The 20 L tank of a spraying drone lifts out for filling and must then stand upright on the ground or a truck bed. It gets four feet under its flat floor, 400 a year.

- The tank is HDPE with a 3 mm wall; full, it weighs 22 kg.
- Foot centres: 104 mm apart lengthwise, 156 mm across.
- A drain cap hangs 17 mm below the floor and must not touch the ground.
- In the aircraft, the landing gear's braces pass 43 mm below the floor.
- Across the tank, the floor is flat to 92 mm from the middle.
- Nothing may leak where a foot is joined.
- Crop chemicals, grit, and being set down hard.

A screw through the tank's floor could leak, so the foot is welded on. That settles the material: HDPE, the same as the tank, which also stands the chemicals.

The height lies between two neighbours. At 27 mm the drain cap stays 10 mm off the ground, and the braces stay 16 mm below the foot when the tank is in the aircraft.

In plan the foot is 22 × 24 mm, with 3 mm radii on its upright corners. Its outer side lies 90 mm from the tank's middle, still on the flat floor. A groove 10 mm wide and 11 mm deep across the bottom leaves two toes of 7 × 22 mm. A quarter of the full tank is 54 N, which on 300 mm², less the rounded corners, is only 0.2 MPa, so there is ample reserve for hard setting down.

The foot is a plain block with one groove, milled from sheet or bar, and needs no mould.

The model, in FreeCAD:

```python
"""Tank foot. The tank stands on four of these when it is out of the aircraft."""

import FreeCAD as App
import Part
from FreeCAD import Vector

FOOT = (22, 24, 27)
FOOT_NOTCH = (10, 11)

length, width, high = FOOT
foot = Part.makeBox(length, width, high, Vector(-length / 2, -width / 2, -high))
foot = foot.makeFillet(3, [e for e in foot.Edges if e.BoundBox.ZLength > high / 2])
notch = Part.makeBox(2 * length, FOOT_NOTCH[0], FOOT_NOTCH[1], Vector(-length, -FOOT_NOTCH[0] / 2, -high))
foot = foot.cut(notch)

result = foot
Part.show(result)
```
